Each phase of a 12 V tractor alternator needs a conductor that carries 62 A between a ring lug, screwed with M4 to a brass insert, and a diode and a thyristor; 90,000 are needed a year, for dusty air at 45 °C and 10 g vibration. Measured from the screw's axis and the insert's face, the diode's 1.3 mm stem stands 15.5 mm along and ends 2.5 mm above, while the thyristor's upright lead, 1.2 mm wide, has its outer face 27.5 mm along, its middle 3.05 mm to one side, and is straight from 6.2 to 17.7 mm below. Stay 1.5 mm clear of the heat sink, which lies 2 mm below and ends 25.9 mm along, and of the earthed wall at 30.4 mm, and let the thyristor screw's 7 mm washer pass on an axis 5.7 mm along and 8.5 mm to the lead's side.

One screwed and two soldered joints lie at two levels, so a single bent strip joins them. At 90,000 a year it is stamped from copper ETP, which conducts and solders well, and then tinned.

- **Section:** 9.6 × 1.2 mm gives 62 / 11.5 = 5.4 A/mm². The edge lies 8.5 − 4.8 = 3.7 mm from the thyristor screw's axis, so the 7 mm washer passes with 0.2 mm to spare; a strap wider than 10 mm would block it. The thickness leaves 1.3 mm of diode stem standing out for the solder.
- **Leg:** its inner face, 27.5 mm from the screw, lies flat on the thyristor's lead and clears the heat sink by 1.6 mm. It reaches 17.5 mm down, just short of the lead's bend, which gives 11.3 mm of soldered overlap.
- **Holes:** 4.3 mm for the M4 screw and 1.5 mm round the stem leave play for the parts to line up before soldering.

The corners at the screwed end have a 4 mm radius.

The part in OpenSCAD (millimetres):

```openscad
// Diode strap. From a terminal, at its origin, over a diode's stem and down past the heat sink, where its leg lies along a thyristor's cathode lead.

$fn = 96;
eps = 0.01;

VENT_R = 39;
VENT_PITCH = 5.4;
VENT_RADII = [for (k = [-3:2]) VENT_R + k * VENT_PITCH];
PIN_REACH = 21.8;
THYRISTOR_R = VENT_RADII[1];
TERMINAL_X = 22.5;
DIODE_X = 38;
TERMINAL_HOLE = 4.3;
STRAP_T = 1.2;
STRAP_WIDTH = 9.6;
STRAP_LEG = 17.5;
STRAP_HOLE = 1.5;
STRAP_CORNER = 4;
LEG_X = THYRISTOR_R + PIN_REACH;

half = STRAP_WIDTH / 2;
leg = LEG_X - TERMINAL_X;

// Points of a quarter circle about centre, between the angles from and to.
function arc(centre, radius, from, to, steps = $fn / 4) =
    [for (i = [0:steps])
        let (a = from + (to - from) * i / steps)
        centre + radius * [cos(a), sin(a)]];

// Side view of the bent strip, x along the strap and y up.
module outline() {
    bend = [leg - STRAP_T, -STRAP_T];
    polygon(concat(
        [[-half, 0]],
        arc(bend, STRAP_T, 90, 0),
        [[leg, -STRAP_LEG], [leg + STRAP_T, -STRAP_LEG]],
        arc(bend, 2 * STRAP_T, 0, 90),
        [[-half, STRAP_T]]
    ));
}

// What rounding takes off the corner at the strap's end, on the +y side.
module corner_cut() {
    translate([-half + STRAP_CORNER, half - STRAP_CORNER, -eps])
        linear_extrude(STRAP_T + 2 * eps)
            difference() {
                translate([-STRAP_CORNER - eps, 0])
                    square(STRAP_CORNER + eps);
                circle(STRAP_CORNER);
            }
}

module hole(d) {
    translate([0, 0, -eps])
        cylinder(d = d, h = STRAP_T + 2 * eps);
}

difference() {
    rotate([90, 0, 0])
        linear_extrude(STRAP_WIDTH, center = true)
            outline();
    corner_cut();
    mirror([0, 1, 0]) corner_cut();
    hole(TERMINAL_HOLE);
    translate([DIODE_X - TERMINAL_X, 0, 0])
        hole(STRAP_HOLE);
}
```
